An upright wall divides each leg of a bed tug into a carriage lane and a wheel bay. Datum: x forward from the tug's rear, z up from the floor, in mm.
1. It meets the underside of the leg's roof (z 124, x 298 to 761), of the tug's front wall (z 124, x 286 to 298) and of a shelf (z 150, x 160 to 285).
2. It holds one end of a 12 mm wheel axle at x 762, z 50. The wheel's cover has a radius of 62 about x 762, z 50.
3. A carriage's tongue, 24 high and 230 long at z 89, slides in it, its middle from x 290 to 440. The front end presses down with 950 N, the rear end up with 330 N.
4. A 16 mm shaft at z 52 crosses below the tongue and moves from x 225 to 375.
5. Floor clearance at least 30, except around the axle.
6. Wet floors. Two per tug, 120 a year.

This wall is both guide and axle support, so I cut its whole outline and the slot in one laser program from 5 mm S355. The slot is 24.4 high, from x 172 to 558, which is 3 mm more than the tongue needs at each end.

The shaft must pass underneath, so the lower edge is lifted to z 62 as far as x 391, 2 mm above the shaft. That leaves only 15 mm of steel below the slot. It is enough because the tongue's front end, which presses down, never comes further back than x 405. From x 401 on, the wall reaches down to z 33 and is 44 mm deep under the slot.

A boss of 32 mm radius surrounds the axle. Its hole is drilled and reamed after welding, in line with the opposite wall. The tail stands up to the shelf and ties the rear of the guide to it.

CAD program (FreeCAD, mm):

```python
"""Middle wall."""

import math

import FreeCAD as App
import Part
from FreeCAD import Vector

SILL = 33
FRONT = 298
FRONT_T = 12
SHELF_Z = 150
PLATE = 5
LEG_TOP = 129
GUIDE_START = 160
WHEEL_X = 762
WHEEL_D = 100
NOSE_R = 62
BOSS_R = 32
AXLE_D = 12
TRAVEL, TRAVEL_SPARE = (-120, 30), 3  # the actuator's limit switches end the travel; the guide slots run on past both ends
SLIDER_X = 410
SLIDER_Z = 89
SLIDER_L = 230
SLIDER_H = 24
SLIDER_PLAY = 0.4
SHAFT = (345, 52)
SHAFT_D = 16


def outline(points):
    """A polygon; a third number rounds that corner."""
    corners = [Vector(p[0], -PLATE / 2, p[1]) for p in points]
    starts, ends, arcs = [], [], []
    for i, p in enumerate(points):
        corner = corners[i]
        if len(p) > 2:
            back = (corners[i - 1] - corner).normalize()
            ahead = (corners[(i + 1) % len(corners)] - corner).normalize()
            half = back.getAngle(ahead) / 2
            reach = p[2] / math.tan(half)
            middle = corner + (back + ahead).normalize() * (p[2] / math.sin(half) - p[2])
            starts.append(corner + back * reach)
            ends.append(corner + ahead * reach)
            arcs.append(Part.Arc(starts[-1], middle, ends[-1]).toShape())
        else:
            starts.append(corner)
            ends.append(corner)
            arcs.append(None)
    edges = []
    for i, arc in enumerate(arcs):
        edges.append(Part.LineSegment(ends[i - 1], starts[i]).toShape())
        if arc:
            edges.append(arc)
    return Part.Face(Part.Wire(edges)).extrude(Vector(0, PLATE, 0))


def span(u0, u1, v0, v1, r):
    return outline([(u0, v0, r), (u1, v0, r), (u1, v1, r), (u0, v1, r)])


def nose(rear, axle):
    """A leg's wall, from the given rear points round the wheel."""
    top = WHEEL_D / 2 + NOSE_R
    wall = outline(rear + [(WHEEL_X - 1, top), (WHEEL_X + NOSE_R, top, NOSE_R), (WHEEL_X + NOSE_R, SILL)])
    centre = Vector(WHEEL_X, -PLATE / 2, WHEEL_D / 2)
    boss = Part.makeCylinder(BOSS_R, PLATE, centre, Vector(0, 1, 0))
    hole = Part.makeCylinder(axle / 2, PLATE, centre, Vector(0, 1, 0))
    return wall.fuse(boss).removeSplitter().cut(hole)


def guide_slot():
    """The leg's two slots are welded in line on a bar that passes through both."""
    reach = SLIDER_L / 2 + TRAVEL_SPARE
    return span(SLIDER_X - reach + TRAVEL[0], SLIDER_X + reach + TRAVEL[1], SLIDER_Z - (SLIDER_H + SLIDER_PLAY) / 2, SLIDER_Z + (SLIDER_H + SLIDER_PLAY) / 2, 3)


lifted, roof, step = SHAFT[1] + SHAFT_D / 2 + 2, LEG_TOP - PLATE, SHAFT[0] + TRAVEL[1] + SHAFT_D
part = nose([(step + 10, SILL), (step, lifted, 8), (GUIDE_START, lifted, 6), (GUIDE_START, SHELF_Z), (FRONT - FRONT_T - 1, SHELF_Z), (FRONT - FRONT_T - 1, roof), (WHEEL_X - 1, roof)], AXLE_D)

result = part.cut(guide_slot())
Part.show(result)
```
